- Ties together the outer ends of the two wheel axles on one side of a tracked robot, and holds them to the hull.
- Datum: midway between the axles, on the line through their centres.
- Axles: 15 mm, at x = ±285. Each runs in a plastic bush of 17 mm outside diameter with a 23 mm flange, 12 mm long over all.
- Two hull brackets end in faces 32 wide and 36 high, at x = ±128. Each has four M4 threads, 19 mm apart along x and 22 mm in height.
- Room: 13 mm between the wheels' faces and the axle collars, bush flange included. The tops of the road wheels are 48 mm below the axle line.
- Load: 650 N upward at either axle, when the robot drops onto one wheel.
- Mud, rain and knocks against kerbs; hands touch it when the robot is lifted.
- 60 a year.

The beam is a cantilever from each bracket out to its axle, so it is deepest in the middle, 54 mm, and tapers to 38 mm round the bushes. It is milled from 10 mm 6061-T6 plate. That thickness leaves room for the bush flange beside the wheel.

Four pockets leave a 3 mm web and 5 mm rims. The worst section is where the outer pocket begins, 133 mm from the axle: 650 × 133 = 86 N m over about 2,470 mm³ is 35 MPa, far below yield. Between the pockets the plate stays solid for 47 mm, so the eight countersunk M4 screws seat in full thickness and their heads lie flush.

The pocket corners have a 5.5 mm radius, which an ordinary cutter leaves. Four 10.5 mm holes go through the webs. Milling leaves sharp edges, and hands touch them when the robot is lifted. So a chamfer mill breaks them by 0.3 mm before the piece is anodised: the beam's outline on both faces, the mouths of its pockets, and the web holes on both sides. The piece is anodised black, with the bush bores masked.

The part in build123d (millimetres):

```python
"""Beam."""

from build123d import *

WHEELBASE = 570
BEAM_T = 10
BEAM_END_R = 19
BEAM_HALF_H = 27
BEAM_RIM = 5
BEAM_WEB = 3
BEAM_POCKETS, BEAM_HOLES, BEAM_HOLE_D = ((9, 105), (152, 258)), (72, 216), 10.5
STANDOFF_X = 128
STANDOFF_BOLTS = (19, 22)
EDGE_BREAK = 0.3  # a chamfer mill breaks the edges that a hand meets by so much
CLEAR = {3: 3.4, 4: 4.5, 5: 5.5, 6: 6.6, 8: 9}
X, Y, Z = Vector(1, 0, 0), Vector(0, 1, 0), Vector(0, 0, 1)
SIDES = (-1, 1)


def corners(w, h, x=0, y=0):
    return [(x + i * w / 2, y + j * h / 2) for i in (-1, 1) for j in (-1, 1)]


def lifted(points, z):
    return [(x, y, z) for x, y in points]


def at(point, axis=Z, across=None):
    """The place at a point, with its z along an axis and its x across it."""
    return Location(Plane(point, x_dir=across or (Y if abs(Vector(axis).X) > 0.9 else X), z_dir=axis))


def spun(outline):
    """The solid that an outline of (radius, z) sweeps about z."""
    return Solid.revolve(Face(Wire.make_polygon([(r, 0, z) for r, z in outline])), 360, Axis.Z)


def stepped(start, *steps, bore=0):
    """The outline of a shaft from z = start: each step is (diameter, z of its end)."""
    outline, z = [(bore / 2, start)], start
    for d, end in steps:
        outline, z = outline + [(d / 2, z), (d / 2, end)], end
    return outline + [(bore / 2, z)]


def holes(points, axis, *steps, sink=0):
    """Holes that open toward an axis: each step is (diameter, depth of its floor); sink is the diameter of a 90 degree mouth."""
    outline = stepped(0, *[(d, -depth) for d, depth in steps])
    if sink:
        outline[1:2] = [(sink / 2, 0), (steps[0][0] / 2, (steps[0][0] - sink) / 2)]
    cutter = spun(outline)
    add([cutter.moved(at(p, axis)) for p in points], mode=Mode.SUBTRACT)


def countersunk(points, axis, m, depth):
    holes(points, axis, (CLEAR[m], depth), sink=2.24 * m + 0.1)


BEAM_BOLTS = [p for x in (-STANDOFF_X, STANDOFF_X) for p in corners(*STANDOFF_BOLTS, x)]


def beam_edge(x):
    """Half the beam's height at x from its middle."""
    return BEAM_HALF_H - (BEAM_HALF_H - BEAM_END_R) * max(0, abs(x) - STANDOFF_X / 2) / (WHEELBASE - STANDOFF_X) * 2


with BuildPart() as beam:
    for z, inset in ((0, EDGE_BREAK), (EDGE_BREAK, 0), (BEAM_T - EDGE_BREAK, 0), (BEAM_T, EDGE_BREAK)):  # the outline, with its edges broken on both faces
        with BuildSketch(Plane.XY.offset(z)):
            stations = (-WHEELBASE / 2, -STANDOFF_X / 2, STANDOFF_X / 2, WHEELBASE / 2)
            Polygon(*[(x, inset - beam_edge(x)) for x in stations], *[(x, beam_edge(x) - inset) for x in stations[::-1]], align=None)
            with GridLocations(WHEELBASE, 0, 2, 1):
                Circle(BEAM_END_R - inset)
    loft(ruled=True)
    with BuildSketch(Plane.XY.offset(BEAM_T)) as pockets:
        for x0, x1 in [*BEAM_POCKETS, *[(-b, -a) for a, b in BEAM_POCKETS]]:
            Polygon((x0, BEAM_RIM - beam_edge(x0)), (x1, BEAM_RIM - beam_edge(x1)), (x1, beam_edge(x1) - BEAM_RIM), (x0, beam_edge(x0) - BEAM_RIM), align=None)
        fillet(pockets.vertices(), 5.5)
    extrude(amount=BEAM_WEB - BEAM_T, mode=Mode.SUBTRACT)
    holes([(s * x, 0, BEAM_WEB) for x in BEAM_HOLES for s in SIDES], Z, (BEAM_HOLE_D, BEAM_WEB), sink=BEAM_HOLE_D + 2 * EDGE_BREAK)
    faces = beam.faces().sort_by(Axis.Z)  # the web holes open in the first, the flat back, and the pockets in the last
    chamfer([edge for face in (faces[0], faces[-1]) for wire in face.inner_wires() for edge in wire.edges()], EDGE_BREAK)
    holes([(s * WHEELBASE / 2, 0, BEAM_T) for s in SIDES], Z, (17, BEAM_T))
    countersunk(lifted(BEAM_BOLTS, BEAM_T), Z, 4, BEAM_T)

result = beam.part
```
